Please close the top of a helicopter's flight-control unit. The board measures 32 x 24 x 1 mm and lies in a lower case, 35 x 27 mm outside, whose rim is level with the board's underside. Origin: the board's centre; x forward, y left.

Sockets up to 3.7 mm high stand at both short ends and spread to y ±11. Plugs go in lengthwise. Two 1.7 x 6 tapping screws come up from below at (0, ±9.4), and 3.5 mm of each stands above the board. They must clamp board, case and this part together. Two buttons at (-6, ±8.4) are pressed with a pin. Lamps at (5.5, 9.6) and (5.5, 7.6) must be seen, and a 0.8 mm aerial wire leaves at (7, -9.8). The receiver works at 2.4 GHz. The helicopter's cover leaves 7.5 mm above the board's underside. Dust and vibration, 5,000 a year.

A radio sits under this lid, so it has to be plastic. ABS moulds accurately in thin walls. The lid is a tray 35 x 27 mm with 1.2 mm walls and 1 degree of draft.

Its height adds up from the board: 1 mm of board, 3.7 mm of socket, 0.3 mm of air and a 1.2 mm roof make 6.2 mm.

Both short ends are open from the roof down to the rim, 22.4 mm wide at the top, which leaves 0.2 mm beside the outermost sockets. Because the openings run out at the rim, the mould's core can shut them off without slides.

Two posts press on the board at the screws. They are 3.6 mm thick at the root, with 1.35 mm pilots that run 4.4 mm past the board, for 3.5 mm of screw. The roof has 2 mm holes over the buttons, small enough to keep fingers out, and 1.2 mm holes for the lamps and the aerial.

The part in build123d (millimetres):

```python
"""Flight lid. Lies upside down: the board's y is its -y. The roof's outer face is at z = 0, the board's underside at z = 6.2."""

import math
from build123d import *

PILOT = 1.35
FC_T = 1
FC = (32, 24)
FC_HOLES = [(0, 9.4), (0, -9.4)]
FC_WALL = 1.2
FC_LID_H = 6.2
FC_PLAY = 0.3
FC_WINDOW = 22.4
FC_BUTTONS, FC_LAMPS = [(-6, 8.4), (-6, -8.4)], [(5.5, 9.6), (5.5, 7.6)]
FC_ANTENNA = (7, -9.8)
BASE = (Align.CENTER, Align.CENTER, Align.MIN)
SIDES = (1, -1)


def cosd(a):
    return math.cos(math.radians(a))


def sind(a):
    return math.sin(math.radians(a))


def place(origin, z_dir=(0, 0, 1), x_dir=None):
    return Plane(origin, x_dir=x_dir, z_dir=z_dir).location


def outline(corners):
    """A flat face through corners (x, y), or (x, y, radius) where they are rounded."""
    turns = []
    for a, b, c in zip(corners[-1:] + corners[:-1], corners, corners[1:] + corners[:1]):
        at = Vector(*b[:2])
        back, on = (Vector(*a[:2]) - at).normalized(), (Vector(*c[:2]) - at).normalized()
        radius, half = b[2] if len(b) > 2 else 0, back.get_angle(on) / 2
        run = radius * cosd(half) / sind(half)
        turns.append((at + back * run, at + (back + on).normalized() * (radius / sind(half) - radius) if radius else None, at + on * run))
    edges = [Edge.make_three_point_arc(*t) for t in turns if t[1] is not None]
    edges += [Edge.make_line(t[2], u[0]) for t, u in zip(turns, turns[1:] + turns[:1]) if (t[2] - u[0]).length > 1e-6]
    face = Face(Wire(edges))
    return face if face.normal_at().Z > 0 else -face


def holes(spots, d, depth):
    """Spots are (point, the way in)."""
    with Locations(*[place(*spot) for spot in spots]):
        Cylinder(d / 2, depth, align=BASE, mode=Mode.SUBTRACT)


FC_CASE = tuple(size + 2 * (FC_PLAY + FC_WALL) for size in FC)


def case_outside(height):
    with BuildPart() as block:
        with BuildSketch(Plane.XY.offset(height)):
            RectangleRounded(*FC_CASE, 2)
        extrude(amount=-height, taper=1)
    return block.part


def case_shell(height):
    """A tray that is open toward +z."""
    with BuildPart() as shell:
        add(case_outside(height))
        with BuildSketch(Plane.XY.offset(height)):
            RectangleRounded(FC_CASE[0] - 2 * FC_WALL, FC_CASE[1] - 2 * FC_WALL, 2 - FC_WALL)
        extrude(amount=FC_WALL - height, taper=1, mode=Mode.SUBTRACT)
        fillet(shell.edges().filter_by_position(Axis.Z, FC_WALL - 0.01, FC_WALL + 0.01), FC_WALL / 3)
    return shell.part


with BuildPart() as lid:
    add(case_shell(FC_LID_H))
    with Locations(*[(x, y, FC_WALL / 2) for x, y in FC_HOLES]):
        Cone(1.8, 1.7, FC_LID_H - FC_T - FC_WALL / 2, align=BASE)
    holes([((x, y, FC_LID_H), (0, 0, -1)) for x, y in FC_HOLES], PILOT, FC_LID_H - 0.8)
    for s in SIDES:  # the sockets' openings
        window = outline([(FC_WINDOW / 2, FC_WALL), (FC_WINDOW / 2 + 0.2, FC_LID_H), (-FC_WINDOW / 2 - 0.2, FC_LID_H), (-FC_WINDOW / 2, FC_WALL)])
        extrude(Plane.YZ.offset(s * FC_CASE[0] / 2) * window, 2, both=True, mode=Mode.SUBTRACT)
    holes([((x, -y, 0), (0, 0, 1)) for x, y in FC_BUTTONS], 2, FC_WALL)  # bind and set-up are pressed with a pin, with the canopy off
    holes([((x, -y, 0), (0, 0, 1)) for x, y in FC_LAMPS + [FC_ANTENNA]], 1.2, FC_WALL)

result = lid.part
```
